This piece joins a bottle capper's air slide to its column, and lets the head slide up and down for setting. 24 a year.

Datum: the column's centre line, on its front face, level with the slide's underside. The column is 50 mm square with a 10 mm slot in front, for two M6 sliding nuts. It ends at z 152 with the head as drawn; the head can be set from 40 mm lower to 60 mm higher. The slide is 90 mm wide and 176 mm tall, and its back stands 24 mm in front of the column. It is held by four M5 screws at x ±18, z 10 and 150, reaching 11.5 mm past its back, and a 5 mm dowel at x 21, z 162. A clamp angle, 38 mm wide, lies beside the column at the right, with M6 threads at x 52, z 30 and 80.

The chuck pushes up with 200 N, 140 mm in front of the column. The head weighs 7 kg. The motor shakes it.

The chuck's push makes 200 x 0.14 = 28 N m, which presses the mount's top against the column and pulls at the lower sliding nut. A tall bearing face keeps that pull small: the plate bears as far up as the column goes, to z 152, 122 mm above the lower nut, so the nut carries 28 / 0.122 = 230 N. With the head set 60 mm higher only 62 mm of that are left, and the nut carries 450 N. Over the 20 mm² of an M6 screw that is 23 MPa, which it bears easily.

It is milled from 24 mm 6061 plate in two set-ups. Down at the clamp it is 127 mm wide. Above z 105 only the slide's upper screws and dowel need metal, so it narrows to 54 mm, with 8 mm radii in the corners.

The slide covers the two M6 guide screws, so their heads sink into 11 mm deep counterbores. The M5 threads are 14 mm deep for the 11.5 mm of screw. The dowel's hole is 4.98 mm, a press fit. From the right edge an M5 set screw bears on each clamp screw's shank and locks it against the shaking. Outer edges are broken 0.3 mm for hands.

CAD program (CadQuery, mm):

```python
"""Capper mount. y = 0 bears on the column, and the front is toward -y; z = 385 is the slide's underside, the brief's z 0."""

import cadquery as cq

EDGE_BREAK = 0.3  # on cut edges that a hand meets
SERIES_50 = (50, 10.2, 4, 24, 11, 18, 10.2, 8)
FACE = SERIES_50[0] / 2
MOUNT_W, MOUNT_T, MOUNT_SINK = 127, 24, 11
SLIDE_H = 385
SLIDE_SCREWS, SLIDE_DOWEL, DOWEL_HOLE = [(x, z) for z in (10, 150) for x in (-18, 18)], (21, 162), 4.98
CAPPER_MOUNT_LOW, CAPPER_MOUNT_HIGH, CAPPER_MOUNT_TOP = 388, 490, 555
CAPPER_GUIDES = (415, 467)
ANGLE_BOLTS = (415, 465)
ANGLE_X = 52
M5 = (5, 0.8)
M6 = (6, 1)
CLEAR = {3: 3.4, 4: 4.5, 5: 5.5, 6: 6.6, 8: 9, 10: 11, 12: 13.5}
CAP_HEAD = {3: 5.5, 4: 7, 5: 8.5, 6: 10, 8: 13, 10: 16}


def tapped(body, points, thread, depth):
    """A blind thread; its core hole runs three pitches further."""
    body = body.pushPoints(points).hole(thread[0], depth)
    return body.pushPoints(points).hole(thread[0] - thread[1], depth + 3 * thread[1])


side = [
    (MOUNT_W / 2, CAPPER_MOUNT_LOW),
    (MOUNT_W / 2, CAPPER_MOUNT_HIGH),
    (FACE + 2, CAPPER_MOUNT_HIGH),
    (FACE + 2, CAPPER_MOUNT_TOP),
]
mount = (
    cq.Workplane("XZ")
    .polyline([*side, *[(-x, z) for x, z in reversed(side)]])
    .close()
    .extrude(MOUNT_T)
)
# inner corners, then outer corners
mount = (
    mount.edges("|Y")
    .filter(lambda e: abs(e.Center().x) < MOUNT_W / 3 and e.Center().z < CAPPER_MOUNT_HIGH + 1)
    .fillet(8)
)
mount = (
    mount.edges("|Y")
    .filter(lambda e: abs(e.Center().x) > MOUNT_W / 2 - 0.01 or e.Center().z > CAPPER_MOUNT_TOP - 0.01)
    .fillet(1)
)
mount = mount.faces("|Y").edges().chamfer(EDGE_BREAK)

# holes from the front
mount = (
    mount.copyWorkplane(cq.Workplane("XZ", origin=(0, -MOUNT_T, 0)))
    .pushPoints([(0, h) for h in CAPPER_GUIDES])
    .cboreHole(CLEAR[M6[0]], CAP_HEAD[M6[0]] + 1, MOUNT_SINK)
)
mount = tapped(mount, [(x, SLIDE_H + z) for x, z in SLIDE_SCREWS], M5, 14)
mount = (
    mount.pushPoints([(SLIDE_DOWEL[0], SLIDE_H + SLIDE_DOWEL[1])])
    .hole(DOWEL_HOLE)
    .pushPoints([(ANGLE_X, h) for h in ANGLE_BOLTS])
    .hole(CLEAR[6])
)

# holes from the right side, into the angle bolts' holes
mount = (
    mount.copyWorkplane(cq.Workplane("YZ", origin=(MOUNT_W / 2, 0, 0)))
    .pushPoints([(-MOUNT_T / 2, h) for h in ANGLE_BOLTS])
    .hole(M5[0], MOUNT_W / 2 - ANGLE_X)
)

result = mount
```
